- Inner skin of the right pillar of a tray robot. It hides profiles and cables and faces the food.
- Datum: robot's middle and floor, mm; p is the pillar line, y = 0.2493 (z - 478).
- Two profiles have their faces at x -210. Spacers with 14 spigots and 18 flanges bear on them through the liner, flanges at x -207: y = p ± 63.6 at z 478, 648, 818 and 1034.
- An outer panel closes on the liner's edge near x -217: front edge from (y -187, z 340) to (8, 1025), rear edge from (160, 368) to (251, 1035), top z 1102.
- The panel's 3.5 screw bosses end at x -223: p - 122 and p + 94, z 400, 590, 770 and 960; one more fixing at y -170, z 209.
- Speaker, ears 9 behind x -210, holes 62 apart: p, z 950. Lamp, 50 x 24, with a pane of 95.8 x 15.8 x 3 glued to its front: p, z 895. Head cables: y 150, z 1070.
- A deck seal presses at z 319 to 327; a steel cheek lies below z 319, its front edge leaning back from (y -149, z 202) to (-116, 307). The panel's lidar slot, z 138 to 156, stays clear.
- Wiped daily. 3,000 yearly.

One moulding can give a smooth, wipeable face and carry all the fixings on its hidden side, so this is black ABS with a 3 mm wall. The wall fills the space between the profiles at x -210 and the spacers' flanges at x -207. The spacers hold the liner through eight 14.2 mm holes, and the tray loads pass through the metal.

The flat face rounds outward to the panel's edge, so no sharp corner faces the dishes. Eight hollow bosses reach the panel's bosses and let its screws go in from the tray side.

Thirty-seven holes of 2.8 mm form the speaker's grille, with two bosses for its ears. A 96 x 16 mm slot takes the lamp's pane, which spreads the light and lies flush with the face, and a 44 x 26 mm port passes the cables.

The lower edge is at z 319, so the deck's seal meets the flat face. Only a narrow tail runs on down in front of the cheek, to z 157, to hold the panel's fixing at z 209.

CAD program (FreeCAD, mm):

```python
"""Right liner."""

import FreeCAD as App
import Part
from FreeCAD import Vector
from math import copysign, cos, hypot, radians, sin, tan

SIDES = (1, -1)  # left, right
WALL = 3  # large mouldings
DRAFT = 1
CLEAR = {3: 3.4, 3.5: 4, 4: 4.5, 5: 5.5, 6: 6.6}  # clearance holes: ISO 273 medium, but 4 for 3.5 tapping screws
PILOT, BOSS_D = 2.8, 7  # for 3.5 tapping screws
DECK_Z = 322  # top of the base covers, under the lowest tray
SLOT_Z1 = 156
LEAN = 14
LINER_X, RIM_X = 207, 217
UPRIGHT_X = LINER_X + WALL
LINER_Z, LINER_TAIL = DECK_Z - WALL, -162
PANEL = [  # round the white panel: rim y, z, x, then y, z of the crown
    (-112, 22, 204, -52, 128), (-149, 48, 210, -73, 138), (-177, 92, 210, -88, 156), (-196, 160, 211, -99, 192), (-202, 250, 213, -101, 245),
    (-187, 340, 213, -89, 320), (-162, 440, 213, -66, 416), (-136, 545, 213, -39, 520), (-109, 650, 213, -12, 625), (-81, 755, 213, 15, 730),
    (-53, 860, 213, 42, 833), (-25, 955, 213, 67, 915), (8, 1025, 213, 88, 962), (42, 1063, 213, 103, 983), (90, 1088, 213, 121, 997),
    (150, 1102, 213, 140, 1005), (205, 1102, 213, 155, 1005), (240, 1080, 213, 163, 999), (251, 1035, 213, 164, 987), (240, 970, 213, 156, 958),
    (214, 865, 213, 128, 878), (188, 760, 213, 97, 783), (162, 655, 213, 68, 678), (137, 555, 213, 42, 575), (122, 480, 213, 27, 485),
    (128, 420, 213, 30, 398), (160, 368, 213, 52, 322), (198, 330, 211, 72, 272), (228, 280, 186, 88, 230), (244, 210, 160, 98, 198),
    (249, 120, 152, 101, 166), (249, 40, 152, 97, 142), (235, -15, 160, 86, 129), (170, -4, 174, 66, 123), (60, 8, 176, 26, 121),
    (-45, 13, 182, -16, 122)]
TRAY_PITCH = 170
TRAY_Z = [328 + k * TRAY_PITCH for k in range(4)]
BOLT_STEP = TRAY_PITCH * tan(radians(LEAN))  # the uprights move back so far from tray to tray
BRACKET_DROP = 20
SPACER_SPIGOT = 14
HEAD_Z = 1052
HEAD_BOLT_DROP = 18
PANEL_SCREW_Z, PANEL_BOSS_X = (400, 590, 770, 960), 223
TAIL_SCREW = [(-170, 209)]  # through the white panel over the lidar slot, into the liner's tail
SPEAKER_BOSS, SPEAKER_PITCH = 9, 62
SPEAKER_Z, TRAY_LAMP_Z, TRAY_LAMP = 950, 895, (96, 16)
CABLE_PORT_Y, CABLE_PORT_Z, CABLE_PORT = 150, 1070, (44, 26)
OUT = Vector(1, 0, 0)


def slope(angle):
    return tan(radians(angle))


def polygon(corners, x, inset=0):
    """A closed wire at x from anticlockwise corners (y, z), its edges moved in by inset."""
    points, tips = [Vector(x, y, z) for y, z in corners], []
    for k, point in enumerate(points):
        u, v = (point - points[k - 1]).normalize(), (points[(k + 1) % len(points)] - point).normalize()
        tips.append(point + OUT.cross(u + v) * (inset / (1 + u.dot(v))))
    return Part.makePolygon(tips + tips[:1])


def drafted(corners, x0, x1, angle=DRAFT):
    """A body on an outline at x0 that narrows toward x1."""
    return Part.makeLoft([polygon(corners, x0), polygon(corners, x1, abs(x1 - x0) * slope(angle))], True, True)


def pins(points, diameter, x0, x1):
    return [Part.makeCylinder(diameter / 2, x1 - x0, Vector(x0, y, z), OUT) for y, z in points]


def cones(points, diameter, x0, x1, angle=DRAFT):
    """Drafted bosses: diameter at x0, growing toward x1."""
    way, far = OUT * copysign(1, x1 - x0), diameter / 2 + abs(x1 - x0) * slope(angle)
    return [Part.makeCone(diameter / 2, far, abs(x1 - x0), Vector(x0, y, z), way) for y, z in points]


def pilots(points, x0, x1):
    """Cored holes for tapping screws."""
    return cones(points, PILOT, x0, x1, -0.6)


def pillar_y(z):
    """The line midway between the two uprights of a pillar."""
    return (z - TRAY_Z[1] + BRACKET_DROP) * slope(LEAN)


def bolts_at(*heights):
    """(y, z) of the bolts in the outer slots of both uprights."""
    return [(pillar_y(z) + a * 1.5 * BOLT_STEP, z) for z in heights for a in SIDES]


TRAY_BOLTS = bolts_at(*(z - BRACKET_DROP for z in TRAY_Z[1:]))
HEAD_BOLTS = bolts_at(HEAD_Z - HEAD_BOLT_DROP)
FRONT_BOSSES = [(pillar_y(z) - 122, z) for z in PANEL_SCREW_Z]
REAR_BOSSES = [(pillar_y(z) + 94, z) for z in PANEL_SCREW_Z]
SPEAKER_SCREWS = [(pillar_y(SPEAKER_Z), SPEAKER_Z + a * SPEAKER_PITCH / 2) for a in SIDES]


def loop(points):
    """A closed spline through one point for each row of the white panel."""
    lengths = [0.0]
    for a, b in zip(PANEL, PANEL[1:] + PANEL[:1]):
        lengths.append(lengths[-1] + hypot(a[0] - b[0], a[1] - b[1]))
    curve = Part.BSplineCurve()
    curve.interpolate(Points=points, PeriodicFlag=True, Parameters=[s / lengths[-1] for s in lengths])
    return Part.Wire([curve.toShape()])


def along(points):
    """The direction of a closed row of points at each of them."""
    return [((p - points[k - 1]).normalize() + (points[(k + 1) % len(points)] - p).normalize()).normalize() for k, p in enumerate(points)]


def liner_body(inset=0):
    """The left liner as a full body: flat toward the trays, rounding out to the white panel's rim."""
    rim = [Vector(0, y, z) for y, z, *_ in PANEL]
    radius, wires = RIM_X - LINER_X + 3, []
    for angle in (20, 37, 54, 71, 88):
        x = LINER_X + inset + (radius - inset) * (cos(radians(20)) - cos(radians(angle)))
        inward = radius - (radius - inset) * sin(radians(angle))
        wires.append(loop([p + Vector(x, 0, 0) + way.cross(OUT) * inward for p, way in zip(rim, along(rim))]))
    return Part.makeLoft(wires, True, False, False, 8)


def liner_extent():
    """The liner ends beside the deck; a tail in front of the cheek runs down to the lidar slot."""
    low = SLOT_Z1 + 1
    outline = [(-260, low), (LINER_TAIL, low), (LINER_TAIL + (LINER_Z - low) * slope(LEAN), LINER_Z), (320, LINER_Z), (320, 1160), (-260, 1160)]
    return drafted(outline, RIM_X - 0.3, LINER_X - 1)


def lamp_slot(x0, x1):
    """A round-ended opening for the tray lamp."""
    y, z = pillar_y(TRAY_LAMP_Z), TRAY_LAMP_Z
    r = TRAY_LAMP[1] / 2
    a = TRAY_LAMP[0] / 2 - r
    edges = [
        Part.LineSegment(Vector(x0, y - a, z - r), Vector(x0, y + a, z - r)).toShape(),
        Part.Arc(Vector(x0, y + a, z - r), Vector(x0, y + a + r, z), Vector(x0, y + a, z + r)).toShape(),
        Part.LineSegment(Vector(x0, y + a, z + r), Vector(x0, y - a, z + r)).toShape(),
        Part.Arc(Vector(x0, y - a, z + r), Vector(x0, y - a - r, z), Vector(x0, y - a, z - r)).toShape(),
    ]
    return Part.Face(Part.Wire(edges)).extrude(Vector(x1 - x0, 0, 0))


def cable_port(x0, x1):
    width, height = CABLE_PORT
    box = Part.makeBox(x1 - x0, width, height, Vector(x0, CABLE_PORT_Y - width / 2, CABLE_PORT_Z - height / 2))
    return box.makeFillet(10, [e for e in box.Edges if abs(e.Vertexes[0].X - e.Vertexes[1].X) > 1])


def make_left_liner():
    grille = [(5 * (i + j / 2), 5 * j * sin(radians(60))) for i in range(-3, 4) for j in range(-3, 4) if abs(i + j) < 4]
    through = (LINER_X - 1, UPRIGHT_X + 1)
    liner = liner_body().cut(liner_body(WALL)).common(liner_extent())
    liner = liner.fuse(
        cones(SPEAKER_SCREWS, BOSS_D, UPRIGHT_X + SPEAKER_BOSS, UPRIGHT_X)
        + cones(TAIL_SCREW, BOSS_D, PANEL_BOSS_X, UPRIGHT_X)
        + cones(FRONT_BOSSES + REAR_BOSSES, 8, PANEL_BOSS_X, UPRIGHT_X)
    ).removeSplitter()
    liner = liner.cut(
        pilots(SPEAKER_SCREWS, UPRIGHT_X + SPEAKER_BOSS, UPRIGHT_X)
        + pilots(TAIL_SCREW, PANEL_BOSS_X, UPRIGHT_X)
        + cones(FRONT_BOSSES + REAR_BOSSES, CLEAR[3.5], LINER_X, PANEL_BOSS_X, 0.6)
    )
    liner = liner.cut(
        pins(TRAY_BOLTS + HEAD_BOLTS, SPACER_SPIGOT + 0.2, *through)
        + pins([(pillar_y(SPEAKER_Z) + y, SPEAKER_Z + z) for y, z in grille], 2.8, *through)
        + [lamp_slot(*through)]
        + [cable_port(*through)]  # cables into the head
    )
    return liner


result = make_left_liner().mirror(Vector(0, 0, 0), OUT)
Part.show(result)
```
